Two fingers of a robot hand share this lower segment, so we need 3,000 a year. Datum: the knuckle axis; "up" runs to the middle joint, 33 mm away.

- Knuckle: a bracket 8.7 mm wide sits inside the segment.
- Middle joint: the fingertip's ears, 8.1 mm wide, sit inside.
- Both pivots are 2.5 mm pins, fixed in this piece, with 4.2 mm heads and 11.8 mm under the heads.
- A link 8 mm wide and a 5.7 mm spring run up the inside. The spring's loop must be held from outside while the upper pivot goes in.
- Drive: a 2.5 × 12 mm pin in a head 8.4 mm wide, 12.7 mm palmward and 8.9 mm up, pulls the finger closed, and holds it with up to 300 N.
- When the finger's back is knocked, the segment must fold 28° further while that pin stands still.

Keep within 16 mm across. The finger is visible and gets hit.

A hollow, sculpted piece with two cheeks, 3,000 times a year, suits die casting. Zinc takes the detail and a chrome finish, and only the pivot holes are reamed afterwards.

The inside tapers from 8.9 mm at the knuckle to 8.3 mm at the middle joint, which clears the bracket and the ears and lets the core draw. Flat seats on the outside give the pivots their 11.8 mm.

The drive pin gets a curved slot instead of a hole: 2.8 mm wide, on a 15.5 mm radius round the knuckle, and 28° long. In use the pin pulls at the slot's lower end; a knock slides the segment along it. The pin bears on about 1.6 mm of each cheek, so 300/(2 × 1.6 × 2.5) = 38 MPa, and nearly 2 mm of metal remains outside the slot.

A notch in the back, 5 mm wide, gives access to the spring's loop.

The model, in CadQuery:

```python
"""First finger segment."""

import math
import cadquery as cq

RUN = 0.04  # play of a pin in a reamed eye
PIN = 2.5
PIN_GRIP = 0.02
TIGHT = PIN - PIN_GRIP
PIVOT_SEAT = 4.8
DRAFT = 0.02  # of plain walls, as a slope
HUB_R, EAR_R = 3.3, 3.8
FORK_BASE = 8.9
FORK_TOP = 8.3
PIVOT_GRIP, BACK_NOTCH = 11.8, (5, 2.8)  # the notch in the back of the first segment: wide, deep
CRANK_R, CRANK_ANGLE, FOLD_ANGLE, FOLD_SLOT = 15.5, 35, 28, 2.8  # the drive pin's slot, in which the finger folds away


def section(z, x0, x1, side, power, draft, points):
    """An outline square to z: two superellipse halves that meet at y = 0 and lean in from there by the draft."""
    x, half, edges = (x0 + x1) / 2, (x1 - x0) / 2, []
    inward = draft * side
    for high in (side, -side):
        fine = []
        for k in range(401):
            t = k * math.pi / 400
            rise = abs(math.sin(t)) ** (2 / power) if 0 < k < 400 else 0
            across = x + (half - inward * rise) * math.copysign(abs(math.cos(t)) ** (2 / power), math.cos(t))
            fine.append(cq.Vector(across, high * rise, z))
        run = [0]
        for a, b in zip(fine, fine[1:]):
            run.append(run[-1] + (b - a).Length)
        through, i = [fine[0]], 0
        for k in range(1, points):
            s = run[-1] * k / points
            while run[i + 1] <= s:
                i += 1
            through.append(fine[i] + (fine[i + 1] - fine[i]) * ((s - run[i]) / (run[i + 1] - run[i])))
        through.append(fine[-1])
        ends = [cq.Vector(-inward, way * high, 0).normalized() * (run[-1] / points) for way in (1, -1)]
        edges.append(cq.Edge.makeSpline(through, tangents=ends, parameters=list(range(points + 1)), scale=False))
    return cq.Wire.assembleEdges(edges)


def evenly(rows, count):
    """Rows at even steps, on curves that pass through the given ones and never overshoot them."""
    steps = [math.hypot(b[0] - a[0], max(abs(v - u) for u, v in zip(a[1:], b[1:]))) for a, b in zip(rows, rows[1:])]
    rates = [[(v - u) / h for u, v in zip(a, b)] for a, b, h in zip(rows, rows[1:], steps)]
    slopes = [rates[0], *([2 * p * q / (p + q) if p * q > 0 else 0 for p, q in zip(a, b)] for a, b in zip(rates, rates[1:])), rates[-1]]
    out = []
    for i in range(count):
        s, k = i * sum(steps) / (count - 1), 0
        while k < len(steps) - 1 and s > steps[k]:
            s, k = s - steps[k], k + 1
        t, h = s / steps[k], steps[k]
        out.append([(1 + 2 * t) * (1 - t) ** 2 * a + t * (1 - t) ** 2 * h * p + t * t * (3 - 2 * t) * b + t * t * (t - 1) * h * q for a, b, p, q in zip(rows[k], rows[k + 1], slopes[k], slopes[k + 1])])
    return out


def body(rows, draft=1.5, points=12, count=16):
    """A smooth solid through rows."""
    slope = math.tan(math.radians(draft))
    return cq.Workplane(obj=cq.Solid.makeLoft([section(*r, 3.6, slope, points) for r in evenly(rows, count)]))


def slab(outline, width, taper):
    """A limb's side outline, carried across the limb and drafted both ways from the middle."""
    middle = outline.reset().faces().val().outerWire()
    rim = middle.offset2D(-width / 2 * math.tan(math.radians(taper)), "intersection")[0]
    half = cq.Solid.makeLoft([middle, rim.translate(cq.Vector(0, 0, width / 2))])
    whole = cq.Workplane(obj=half).mirror("XY", union=True)
    return cq.Workplane(obj=whole.val().moved(cq.Plane.named("YZ").location))


def shape(*corners):
    """A polygon; a corner with a third number is rounded to that radius."""
    sketch = cq.Sketch().polygon([c[:2] for c in (*corners, corners[0])])
    for c in (c for c in corners if len(c) == 3):
        sketch = sketch.reset().vertices(cq.NearestToPointSelector((*c[:2], 0))).fillet(c[2])
    return sketch.reset()


def first_rows(length):
    """The first segment lies on its side here: z, from the back, to the palm side, half its width."""
    return ((-4, -7, 15.5, 6), (2, -7.2, 16.4, 6.4), (8, -7.3, 16.9, 7.3), (0.45 * length, -6.9, 15, 6.7), (0.65 * length, -6.7, 12.9, 6.2), (length - 2, -6.8, 9.5, 6.7), (length + 5, -6.8, 8.5, 6.7))


def first_core(length, start=-6, end=6):
    """The passage through the first segment, with the slots at its base that the bracket and the connector swing in."""
    bridge, slot, top = 0.45 * length, 15, length + end
    low, high = ((FORK_BASE + (FORK_TOP - FORK_BASE) * z / length) / 2 for z in (start, top))
    outline = [(-11, start), (-10.5, slot), (-5.8, slot), (-5.4, top), (8, top), (12.6, bridge), (19, bridge), (19.5, start)]
    core = (
        cq.Workplane("XZ", origin=(0, 30, 0))
        .polyline([(-low, start), (low, start), (high, top), (-high, top)])
        .close()
        .extrude(60)
        .intersect(cq.Workplane("YZ", origin=(-6, 0, 0)).polyline(outline).close().extrude(12))
    )
    for side in (1, -1):  # the corners behind the spring stay filled
        corner = cq.Wire.makePolygon([cq.Vector(side * x, y, slot) for x, y in ((2.7, -6.2), (4.8, -6.2), (4.8, -4.1))], close=True)
        core = core.cut(cq.Workplane(obj=cq.Solid.extrudeLinear(corner, [], cq.Vector(0, DRAFT * length, length))))
    return core


def back_notch(length):
    """The spring's upper loop is held through it while the pivot goes in."""
    width, depth = BACK_NOTCH
    r, wide = width / 2, width / 2 + 30 * DRAFT
    z, top = length - depth + r, length + 30
    spread = math.acos((r - wide) / (top - z))
    across, up = math.sin(spread), math.cos(spread)
    return (
        cq.Workplane("XZ", origin=(0, -EAR_R, 0))
        .moveTo(-r * across, z + r * up)
        .threePointArc((0, z - r), (r * across, z + r * up))
        .lineTo(wide * across, top + wide * up)
        .lineTo(-wide * across, top + wide * up)
        .close()
        .extrude(8)
    )


def fold_slot():
    """The drive pin's slot, an arc about the base pivot."""
    start = math.radians(CRANK_ANGLE) + (FOLD_SLOT - PIN - RUN) / 2 / CRANK_R
    end = math.radians(CRANK_ANGLE + FOLD_ANGLE)
    middle = (start + end) / 2
    inner, outer = CRANK_R - FOLD_SLOT / 2, CRANK_R + FOLD_SLOT / 2
    on = lambda r, angle: (r * math.cos(angle), r * math.sin(angle))
    return (
        cq.Workplane("YZ", origin=(-10, 0, 0))
        .moveTo(*on(outer, start))
        .threePointArc(on(outer, middle), on(outer, end))
        .tangentArcPoint(on(inner, end), relative=False)
        .threePointArc(on(inner, middle), on(inner, start))
        .tangentArcPoint(on(outer, start), relative=False)
        .close()
        .extrude(20)
    )


def first_casting(length):
    side = (
        shape((-9, 5.6), (-HUB_R, 3.6, 1.5), (-HUB_R, 0), (HUB_R, 0), (HUB_R, 2.4, 1.5), (9, 3.4, 12), (14.5, 5.6, 4), (18, 11), (18, 0.55 * length), (10.5, 0.66 * length, 6), (EAR_R, length - 3.5, 8), (EAR_R, length), (-3, length + 0.6), (-9, length + 0.2))
        .circle(HUB_R)
        .push([(0, length)])
        .circle(EAR_R)
        .reset()
        .clean()
    )
    seats = (
        cq.Workplane("YZ", origin=(PIVOT_GRIP / 2, 0, 0))
        .pushPoints([(0, 0), (0, length)])
        .circle(PIVOT_SEAT / 2)
        .extrude(2)
    )
    return (
        body(first_rows(length))
        .rotate((0, 0, 0), (0, 0, 1), 90)
        .intersect(slab(side, 16, taper=1))
        .cut(first_core(length))
        .cut(back_notch(length))
        .cut(fold_slot())
        .cut(seats)
        .cut(seats.mirror("YZ"))
    )


def first_holes(length):
    return (
        cq.Workplane("YZ", origin=(-PIVOT_GRIP / 2, 0, 0))
        .pushPoints([(0, 0), (0, length)])
        .circle(TIGHT / 2)
        .extrude(PIVOT_GRIP + 0.5)
    )


length = 33

result = first_casting(length).cut(first_holes(length))
```
